- Seals the four edges of a fixed metal wall inside a round air chamber, with one room under pressure and the other open.
- The wall's groove is 2.6 mm wide. Its floor is a rectangle 13 x 36 mm with R1 corners, from 12 to 25 mm off the shaft axis. The seal can be stretched over the wall.
- It closes against a 20 mm steel hub, a 54 mm bore and two end walls 40 mm apart. Bore and end walls meet in R2.
- The hub turns 180 degrees at up to 900 degrees a second. The last 2 mm of the hub at each end is a rubber ring, also 20 mm across. These rings must slip past during assembly, and the seal closes against them too.
- Each half of the bore is pushed over the seal along the axis. Where the halves meet, their lead-ins leave a groove 1.2 mm wide and 0.16 mm deep, which the seal must fill.
- Air: 1.0 MPa from either side, 1.5 MPa at proof, unlubricated, 5 to 60 °C. Greased once.
- One per unit, 20,000 a year.

One closed frame has no corner joints to leak. It is compression moulded flat in nitrile, which suits air, grease and the temperature range.

The inside matches the groove's floor. All four sides are 2.4 mm high where the wall leaves 2 mm, so each is squeezed by 0.4 mm, or 17 percent. In the groove where the halves of the bore meet, 0.24 mm of that is left, so the seal fills it. The frame is 2 mm thick, which leaves 0.6 mm of the groove's width for the rubber to spread.

Bevels of 0.7 mm on both faces narrow the sealing band to 0.6 mm when free, and to about 1.4 mm once the squeeze has pressed 0.4 mm of each bevel flat. Without them it would be 2 mm, so they limit the rubbing area on the hub. The mould parts where a bevel meets the frame's flat face, which the squeeze doesn't reach, so no flash lies on the band. The soft frame is sprung out past the 0.7 mm undercut that this leaves.

The two corners at the bore are R2.4, to follow the chamber's R2 and to ramp the seal into each half of the bore. The two at the hub are R0.6, so that the hub's rubber rings slide past them.

The part in CadQuery (millimetres):

```python
"""Stopper seal. A frame that presses on hub, bore and both end walls. Its round corners lead it in. It lies flat here: x is the distance from the shaft axis, and y runs along the shaft."""

import cadquery as cq

BORE_D, CHAMBER_L, HUB_D = 54, 40, 20
CHAMBER_R = 2  # between bore and end wall; the seals' matching corners ramp them into the bore
SEAL_ROOM, SQUEEZE = 2, 0.4  # from metal to wall
LIP_T, LIP_BEVEL, HEEL_R = 2, 0.7, 0.6
GROOVE_R = 1


def groove_floor():
    """The floor of the seal's groove, in x and y."""
    return (
        cq.Sketch()
        .push([((BORE_D + HUB_D) / 4, 0)])
        .rect((BORE_D - HUB_D) / 2 - 2 * SEAL_ROOM, CHAMBER_L - 2 * SEAL_ROOM)
        .reset()
        .vertices()
        .fillet(GROOVE_R)
    )


floor, inside = groove_floor(), HUB_D / 2 - SQUEEZE
outline = (
    cq.Workplane("XY", origin=(inside, 0, 0))
    .box(BORE_D / 2 + SQUEEZE - inside, CHAMBER_L + 2 * SQUEEZE, LIP_T, centered=(False, True, True))
    .edges("|Z and >X")
    .fillet(CHAMBER_R + SQUEEZE)
)
heels = outline.edges("|Z and <X").fillet(HEEL_R)
seal = (
    outline.faces("|Z")
    .edges()
    .chamfer(LIP_BEVEL)
    .intersect(heels)
    .cut(cq.Workplane("XY").placeSketch(floor).extrude(LIP_T, both=True))
)

result = seal
```
